Design the bladed rotor of a 120 mm server fan. Heights are from the outlet face; air enters at 38 mm.
- Duct: 115.6 to 116 mm bore.
- Struts behind: up to 5.8 mm high within radius 29 mm, 6.8 mm at 44 and 9.2 mm at 57.
- Steel rotor cup that carries it: 49 mm outside, from 9 to 30.5 mm, 4 mm outer bend at the front. Its floor, 1.2 mm thick, has five 2.15 mm holes at radius 18.6 mm and five 8 mm vents at radius 13 mm. A bush stands out of it, 9.4 mm across, up to 33.5 mm. The winding inside the cup reaches 27.6 mm.
- Some air must be driven through the vents to cool the motor.
- Duty: 374 m³/h free, 50 l/s at 250 Pa, 8,000 rpm, anticlockwise seen from the inlet, 33 mN·m.
- Air of 0 to 60 °C, UL 94 V-0.
- 100,000 a year.

Blades of this shape at 100,000 a year mean injection moulding, here in PBT-GF30 V-0. The mould should open straight along the axis, and that rules the shape.

Five blades wrap about 69 degrees each over most of their span, so they nearly fill the circle without overlapping. Behind each blade the hub is relieved, so that it has no undercut. The blades are 113.4 mm across, 1.1 mm or more from the duct, and about 2 mm clear of the struts. They thin from 2.9 mm at the hub to 1.8 mm at the tip, measured along the axis, with 1 mm root fillets.

The cup is pressed in between ten crush ribs, 0.045 mm tight, which centre it; a 0.06 mm gap round it takes adhesive. Five 2 mm studs pass the cup's holes and are staked to 3.6 mm heads, so the joint doesn't rest on glue alone.

In the nose, seven vanes between 10 and 17 mm radius feed the vents. A closed cap covers the bush.

The model, in FreeCAD:

```python
"""Impeller."""

import FreeCAD as App
import Part
from FreeCAD import Vector
from math import cos, hypot, pi, radians, sin, tan

DRAFT = 0.6
BLADES, VANES = 5, 7
BLADE = [(23, 52, 24.5, -17.5, 8.5, 0.7, 3.1), (29, 44.5, 27.5, -24.5, 8.5, 0.7, 2.9), (35, 41.3, 30, -27.7, 8.7, 0.7, 2.7),
         (42, 41.3, 32, -27.9, 9.2, 0.7, 2.4), (49, 44.5, 33.6, -24.8, 10, 0.7, 2.1), (54, 48.3, 34.7, -20.3, 11.2, 0.7, 1.9),
         (56.7, 50.5, 35.3, -14.5, 13.2, 0.7, 1.8)]
VANE = [(9.3, 8, 34.6, -36, 31.5, 0.3, 1.4), (13.5, 3, 35, -43.5, 31.5, 0.3, 1.4), (17.7, 9, 35.4, -38.5, 31.5, 0.3, 1.4)]
CHORD, EDGE = (0, 0.04, 0.12, 0.25, 0.4, 0.55, 0.7, 0.85, 1), 1  # stations along a blade; its edges' land
REFLEX = 0.6
HUB_Z0, HUB_Z1, HUB_R0, ROOT_FILLET = 7, 36.5, 28.5, 1
SHOULDER_R, SHOULDER_Z, SHOULDER_BULGE, NOSE_R = 26.5, 28.5, 1.7, 19
WHEEL_R, WHEEL_WALL, WHEEL_LIP, CAP_R, CAP_WALL, CAP_EDGE = 17, 3, 0.4, 10, 1.5, 0.8
GLUE_GAP, SEAT_Z, CORE_Z = 0.06, 27.5, 33  # the cup's seat, and the coring of the shoulder
CRUSH_RIBS, CRUSH_W, CRUSH_L, CRUSH = 10, 1.5, 2.8, 0.045  # the cup is pressed in between these and bonded
STUDS, STUD_R, STUD_D, STUD_PROUD, STUD_HEAD_D = 5, 18.6, 2, 3, 3.6
CUP_D, CUP_T, CUP_BEND, CUP_Z0, CUP_Z1 = 49, 1.21, 2.8, 9, 30.5


def polar(r, angle, z=0):
    return Vector(r * cos(radians(angle)), r * sin(radians(angle)), z)


def in_plan(vector):
    return hypot(vector.x, vector.y)


def lean(height, angle=DRAFT):
    return height * tan(radians(angle))


def clean(shape):
    """The shape with its split faces and edges merged."""
    unify = Part.ShapeUpgrade.UnifySameDomain(shape, True, True, True)
    unify.allowInternalEdges(False)
    unify.build()
    return unify.shape()


def turned(*points, bulge=0):
    """A solid of revolution through (radius, z) points; its first side may bulge."""
    points = [Vector(r, 0, z) for r, z in points]
    start, end = points[:2]
    if bulge:
        along = (end - start).normalize()
        middle = (start + end) * 0.5 + Vector(-along.z, 0, along.x) * bulge
        first = Part.Arc(start, middle, end).toShape()
    else:
        first = Part.makeLine(start, end)
    rest = Part.makePolygon(points[1:] + points[:1])
    face = Part.Face(Part.Wire([first, *rest.Edges]))
    return face.revolve(Vector(0, 0, 0), Vector(0, 0, 1), 360)


def around(shape, count):
    """Copies of a shape, evenly spaced about the axis."""
    return [shape.rotated(Vector(0, 0, 0), Vector(0, 0, 1), 360 * i / count) for i in range(count)]


def combined(shapes):
    return clean(shapes[0].multiFuse(shapes[1:]))


def aerofoil(row, side, stations=CHORD):
    """Points along a blade at one radius: its front (side 1), its back (-1) or its camber line (0)."""
    r, a0, z0, a1, z1, camber, thick = row
    return [polar(r, a0 + (a1 - a0) * s, z0 + (z1 - z0) * s + 9 * camber * s * (1 - s) * (1 - s / REFLEX)
                  + side * (EDGE + (thick - EDGE) * sin(pi * abs(s)**0.7)) / 2) for s in stations]


def spline_face(grid):
    surface = Part.BSplineSurface()
    surface.approximate(Points=grid, DegMin=1, DegMax=5, Continuity=2, Tolerance=0.01, ParamType="ChordLength")
    return surface.toShape()


def between(*grids):
    """The solid between two surfaces through grids of points."""
    front, back = (spline_face(grid) for grid in grids)
    sides = map(Part.makeRuledSurface, front.Edges, back.Edges)
    skin = Part.makeCompound([front, back, *sides])
    skin.sewShape()
    solid = Part.Solid(skin.Shells[0])
    if not solid.isValid():
        solid.fix(1e-7, 1e-7, 1)
    return solid


def blade(rows):
    return between([aerofoil(row, 1) for row in rows], [aerofoil(row, -1) for row in rows])


def behind(rows, count, *room):
    """That part of a ring-shaped room, given by (radius, z) points, which lies behind the camber lines of a set of blades."""
    top, bottom, floor, past = [], [], min(z for r, z in room) - 1, 9
    for row in rows:
        r, a0, z0, a1 = row[:4]
        first, last = -15 / r / (a0 - a1), 1 + past / (a0 - a1)
        top.append(aerofoil(row, 0, [first + (last - first) * s for s in CHORD]))
        bottom.append(aerofoil((r, a0 + (15 + 2.5 * (z0 - floor)) / r, floor - 5, a1 - past, floor - 5, 0, 0), 0))
    space = between(top, bottom).common(turned(*room))
    return combined(around(space, count))


def behind_vanes():
    return behind(VANE, VANES, (CAP_R - 0.3, CUP_Z1 - 1), (WHEEL_R + 0.3, CUP_Z1 - 1), (WHEEL_R + 0.3, HUB_Z1), (CAP_R - 0.3, HUB_Z1))


def wheel_passage():
    """The ring that the cooling vanes stand in: it opens forward before each vane, and rearward behind it."""
    slope = lean(HUB_Z1 - CUP_Z1)
    passage = turned(
        (CAP_R - CAP_EDGE, HUB_Z1),
        (CAP_R, HUB_Z1 - CAP_EDGE),
        (CAP_R + slope, CUP_Z1),
        (WHEEL_R - slope, CUP_Z1),
        (WHEEL_R, HUB_Z1 - WHEEL_LIP),
        (WHEEL_R + WHEEL_LIP, HUB_Z1),
        bulge=CAP_EDGE / 4,
    )
    return clean(clean(passage.cut(behind_vanes())).fuse(
        behind(VANE, VANES, (CAP_R + 2 * slope, CUP_Z1 - 1), (WHEEL_R - 2 * slope, CUP_Z1 - 1), (WHEEL_R - 3 * slope, HUB_Z1), (CAP_R + 3 * slope, HUB_Z1))))


def rectangle(x, z, length, width):
    """A rectangular wire centred on (x, 0, z)."""
    return Part.makePolygon([
        Vector(x - length / 2, -width / 2, z),
        Vector(x + length / 2, -width / 2, z),
        Vector(x + length / 2, width / 2, z),
        Vector(x - length / 2, width / 2, z),
        Vector(x - length / 2, -width / 2, z),
    ])


def crush_ribs():
    """A long lead-in, then a short land without draft just below the cup's bend."""
    r, top = CUP_D / 2 - CRUSH, CUP_Z1 - CUP_BEND - CUP_T
    height = SHOULDER_Z - CUP_Z0
    rib = Part.makeLoft([
        rectangle(CUP_D / 2, CUP_Z0, 1, CRUSH_W),
        rectangle(CUP_D / 2, SHOULDER_Z, 1 + 2 * lean(height), CRUSH_W + 2 * lean(height)),
    ], True)
    return clean(combined(around(rib, CRUSH_RIBS)).cut(
        turned((0, CUP_Z0), (r + lean(top - CRUSH_L - CUP_Z0), CUP_Z0), (r, top - CRUSH_L), (r, top), (r - 0.1, SHOULDER_Z), (0, SHOULDER_Z))))


def is_root(edge):
    if not isinstance(edge.Curve, Part.BSplineCurve):
        return False
    middle = edge.valueAt(edge.getParameterByLength(edge.Length / 2))
    span = edge.valueAt(edge.LastParameter) - edge.valueAt(edge.FirstParameter)
    return in_plan(middle) < HUB_R0 and in_plan(span) > 8


def impeller_body():
    waist = SHOULDER_R - 0.2  # behind each blade the hub doesn't widen, so that it leaves the mould
    relief = behind(BLADE, BLADES, (waist - lean(SHOULDER_Z), 1), (HUB_R0 + 1, 1), (HUB_R0 + 1, HUB_Z1), (waist + 0.1, HUB_Z1))
    hub = turned(
        (NOSE_R, HUB_Z1),
        (SHOULDER_R, SHOULDER_Z),
        (HUB_R0, HUB_Z0),
        (0, HUB_Z0),
        (0, HUB_Z1),
        bulge=SHOULDER_BULGE,
    )
    impeller = clean(clean(hub.cut(relief)).multiFuse(around(blade(BLADE), BLADES)))
    roots = [edge for edge in impeller.Edges if is_root(edge)]
    impeller = impeller.makeFillet(ROOT_FILLET, roots)

    # the cup's seat, the cored shoulder, the cored cap
    seat_r, ring_r, roof = CUP_D / 2 + GLUE_GAP, WHEEL_R + WHEEL_WALL, HUB_Z1 - CAP_WALL
    core = turned(
        (ring_r + 0.2, CORE_Z),
        (seat_r, SEAT_Z),
        (seat_r + lean(SEAT_Z), 0),
        (0, 0),
        (0, roof),
        (CAP_R - CAP_WALL - 0.2, roof),
        (CAP_R - CAP_WALL, CUP_Z1),
        (ring_r, CUP_Z1),
        bulge=0.8,
    )
    impeller = clean(impeller.cut(core))
    impeller = clean(impeller.fuse(crush_ribs()))
    impeller = clean(impeller.cut(wheel_passage()))
    return clean(impeller.multiFuse(around(blade(VANE), VANES)))


staked = True

stud = Part.makeCylinder(STUD_D / 2, CUP_T, Vector(STUD_R, 0, CUP_Z1 - CUP_T))
studs = around(stud, STUDS)
head = STUD_HEAD_D if staked else STUD_D
head_height = STUD_PROUD * (STUD_D / head) ** 2
heads = around(Part.makeCylinder(head / 2, head_height, Vector(STUD_R, 0, CUP_Z1 - CUP_T - head_height)), STUDS)

result = clean(clean(impeller_body().multiFuse(studs)).multiFuse(heads))
Part.show(result)
```
